An intermediate axle in a telescope mount's belt reduction takes its drive from a large plastic wheel and passes it on through a smaller belt drive. Heights are from the upper face of the lower bearing.

- Two 696 bearings (6 x 15 x 5 mm), with 32.9 mm between their facing sides.
- A loose guide washer, 1.1 mm thick, lies on the lower bearing's inner ring.
- Output: 16 teeth for a 3GT belt, 3 mm pitch and 9 mm wide, with its middle at 5.85 mm. Pull is 72 N, or 144 N at stall.
- Input: the plastic wheel has a 7.97 mm bore, is 13.3 mm long and starts at 10.6 mm.
- Torque is 0.55 N m, or 1.1 N m at stall.
- Runout shows as tracking error. Damp air. 120 a year.

Runout is the enemy here, so the 16 teeth are hobbed on the axle itself. A separate pinion would add a fit and its error. Stainless 303 turns well and stands the damp.

The journals are 6.005 mm, a light press in the bearings' inner rings. The toothed part is 9.5 mm wide and 14.5 mm across. It starts 1.1 mm above the lower bearing, where the guide washer fits.

Above it, the shank is 8 mm and knurled, so the plastic wheel presses on and stops against the pinion's end at 10.6 mm. The knurl is straight, with 50 ridges from 11.6 to 23.9 mm, which leaves the rolling tool 1 mm beside the pinion. It is rolled up to 8.2 mm over its crests, which bite 0.115 mm a side into the wheel's 7.97 mm bore. At only 8 mm it would bite just 0.015 mm. The shank then runs on to 32.9 mm and forms the upper bearing's shoulder, which saves a spacer.

At stall, 144 N between bearings 37.9 mm apart bends the axle with at most 940 N mm. Even at 8 mm diameter that is 19 MPa, which leaves room for the belt's own tension.

The part in build123d (millimetres):

```python
"""Second axle. The upper face of the lower bearing, from which the brief counts heights, is at z = 8.3."""

import math
from collections import namedtuple
from build123d import *

LEAD = 0.4
SEAT = 0.01
BEARING = {"696": (6, 15, 5), "626": (6, 19, 6), "6804": (20, 32, 7), "6204": (20, 47, 14), "6005": (25, 47, 12), "6808": (40, 52, 7)}
Form = namedtuple("Form", "pitch over back groove tooth")
GT3 = Form(3, 0.381, 0.889, (1.04, 1.2, 0.58), ((0.92, 0), (0.4, 1.1)))
Stage = namedtuple("Stage", "form wheel pinion belt width z face")
THIRD = Stage(GT3, 54, 16, 63, 9, 9.4, 9.5)  # the belt pulls 72 N in use; it can bear 145 N with five of the pinion's teeth in mesh
AXLE_D = 8
AXLE_LOW = 8.3
AXLE_HIGH = 41.2
KNURL_D = 8.2  # over its crests
KNURL_RIDGES = 50
KNURL_Z = (19.9, 32.2)  # from 1 mm above the pinion to the plastic wheel's far end
CUT = Mode.SUBTRACT


def pitch_r(form, teeth):
    return form.pitch * teeth / (2 * math.pi)


def tip_r(form, teeth):
    return round(pitch_r(form, teeth) - form.over, 2)


def rounded(corners):
    """A face through corners (x, y) or (x, y, radius)."""
    with BuildSketch() as shape:
        Polygon(*[c[:2] for c in corners], align=None)
        for x, y, radius in (c for c in corners if len(c) == 3):
            fillet(shape.vertices().sort_by_distance((x, y, 0))[0], radius)
    face = shape.sketch.face()
    return face if face.normal_at().Z > 0 else -face


def turned(profile):
    """Revolves a half section (radius, z) about z."""
    revolve(Face(Wire.make_polygon([(r, 0, z) for r, z in profile])), Axis.Z)


def sleeve(inside, outside, low, high, edge=LEAD):
    """The half section of a ring or, with no inside, a pin, chamfered outside."""
    return [(inside / 2, low), (outside / 2 - edge, low), (outside / 2, low + edge), (outside / 2, high - edge), (outside / 2 - edge, high), (inside / 2, high)]


def toothed(form, teeth, z, face):
    """A pulley's rim and all within it, up from z; a groove lies on +x."""
    r, (mouth, depth, root) = tip_r(form, teeth), form.groove
    groove = rounded([(0, mouth), (-depth, root), (-depth, -root), (0, -mouth), (1, 0)])
    with BuildSketch(Plane.XY.offset(z)) as rim:
        Circle(r)
        with PolarLocations(r, teeth):
            add(groove, mode=CUT)
    extrude(rim.sketch, amount=face)


def axle_features(stage, seat_from, seat_to):
    """That stage's pinion is cut on it, beside the seat of the next wheel."""
    bore, _, width = BEARING["696"]
    turned(sleeve(0, bore + SEAT / 2, AXLE_LOW - width + 0.2, AXLE_HIGH + width - 0.2))
    turned(sleeve(0, AXLE_D, seat_from, seat_to, 0.3))
    toothed(stage.form, stage.pinion, stage.z, stage.face)


def knurl(d, crest, ridges, low, high):
    """Straight ridges on a shank; the shallow grooves that rolling leaves between them aren't drawn."""
    radii, step = (crest / 2, d - crest / 2), math.pi / ridges
    star = rounded([(radii[k % 2] * math.cos(k * step), radii[k % 2] * math.sin(k * step)) for k in range(2 * ridges)])
    extrude(Pos(0, 0, low) * star, amount=high - low)


with BuildPart() as axle:
    axle_features(THIRD, THIRD.z + 1, AXLE_HIGH)
    knurl(AXLE_D, KNURL_D, KNURL_RIDGES, *KNURL_Z)

result = axle.part
```
